This part carries the glass globe of a kerosene hand lantern inside the mouth of its body cup. Heights are from the plane on which the globe stands; everything is round one axis.

- Globe end: 83 mm outside, 77 mm inside, edges rounded 1.2 mm. It presses down with up to 25 N. Jolts can lift it 3 mm, and it must drop back into place.
- Cup: 88.8 mm bore, then a flat flange at +3.1 mm, inside a wall of 94.2 mm bore. The wall is made 0.2 mm wider a side, so that the part slips in; it is later closed on the part and rolled inward, with the roll's underside at +4.9 mm.
- The fuel tank, 72.3 mm across, lifts out through the middle. Burner air rises round it and needs 400 mm².
- A 2 mm shaft runs out to one side, 5 mm beside the centre line and 2 mm below the plane. It drops in from above.
- Rain, heat and kerosene vapour.
- 50,000 a year.

The globe needs a ledge narrower than its own end, yet the tank must pass through it. A 76.5 mm bore does both: it supports the glass and leaves 2.1 mm round the tank, or 491 mm² for air.

Outside the ledge, a recess of 84.6 mm bore gives the glass 0.8 mm of play all round. It is 3.6 mm deep, more than the 3 mm that the globe can rise. From there a flange goes out onto the cup's own flange and turns up at its edge, so the cup's rim can be rolled over it without a separate fastener.

I draw it from 0.46 mm DC01 steel and tin it against rust. All walls open toward the mouth, so the punch comes straight out. A 4 mm notch, cut from above on one side, takes the shaft with 1 mm to spare each way. The skirt stays whole below the notch and holds the ring together. It also has a row of 24 holes of 2.5 mm.

The part in CadQuery (millimetres):

```python
"""Seat. Z points up along the axis; the globe stands at Z = 72 (GLOBE_Z)."""

import cadquery as cq

T = 0.46
CUP_T = 0.61
RIM_R, RIM_Z, ROLL = 47.7, 74.5, 1.5
SHAFT_Y = 5
SHAFT_Z = 70
NOTCH_W = 4
GLOBE_Z = 72
NECK_R = 41.5
SEAT_BORE, SEAT_FOOT, RECESS_R = 38.7, 63, NECK_R + 0.8 + T
SEAT = [(SEAT_BORE, SEAT_FOOT), (SEAT_BORE, GLOBE_Z - T, 0.9), (RECESS_R, GLOBE_Z - T, 1.4), (RECESS_R, RIM_Z + CUP_T, 1),
        (RIM_R - CUP_T, RIM_Z + CUP_T, ROLL - CUP_T), (RIM_R - CUP_T, RIM_Z + ROLL + 0.1)]
# The corners of the section's other face.
SEAT_BESIDE = [(SEAT_BORE - T, SEAT_FOOT), (SEAT_BORE - T, GLOBE_Z, 0.9 + T), (RECESS_R - T, GLOBE_Z, 1.4 - T),
               (RECESS_R - T, RIM_Z + CUP_T + T, 1 + T),
               (RIM_R - CUP_T - T, RIM_Z + CUP_T + T, ROLL - CUP_T - T),
               (RIM_R - CUP_T - T, RIM_Z + ROLL + 0.1)]
SEAT_HOLES = [(2.5, 66, 24, 0)]


def section(corners):
    """Straights through the corners, joined by arcs at the right angles that have a radius."""
    line = cq.Workplane("XZ").moveTo(*corners[0][:2])
    for before, corner, after in zip(corners, corners[1:], corners[2:] + corners[:1]):
        a, b, c = (cq.Vector(*p[:2]) for p in (before, corner, after))
        if len(corner) == 2:
            line = line.lineTo(b.x, b.y)
            continue
        radius = corner[2]
        start = b - (b - a).normalized() * radius
        end = b + (c - b).normalized() * radius
        line = line.lineTo(start.x, start.y).tangentArcPoint((end.x, end.y), relative=False)
    return line.close()


def row_holes(rows):
    """Diameter, angle and height of each hole round a wall."""
    return [(d, (k + start) * 360 / count, z) for d, z, count, start in rows for k in range(count)]


def pierce(body, holes, r):
    """Cuts these holes through the wall of the piece."""
    for d, angle, z in holes:
        drill = cq.Workplane("YZ", origin=(r - 1.5, 0, z)).circle(d / 2).extrude(3)
        body = body.cut(drill.rotate((0, 0, 0), (0, 0, 1), angle))
    return body


shaft_notch = (
    cq.Workplane("YZ")
    .center(SHAFT_Y, SHAFT_Z + 10)
    .slot2D(20 + NOTCH_W, NOTCH_W, 90)
    .extrude(RIM_R + 1)
)

seat = section(SEAT + SEAT_BESIDE[::-1]).revolve(360, (0, 0, 0), (0, 1, 0))
seat = pierce(seat, row_holes(SEAT_HOLES), SEAT_BORE)

result = seat.cut(shaft_notch)
```
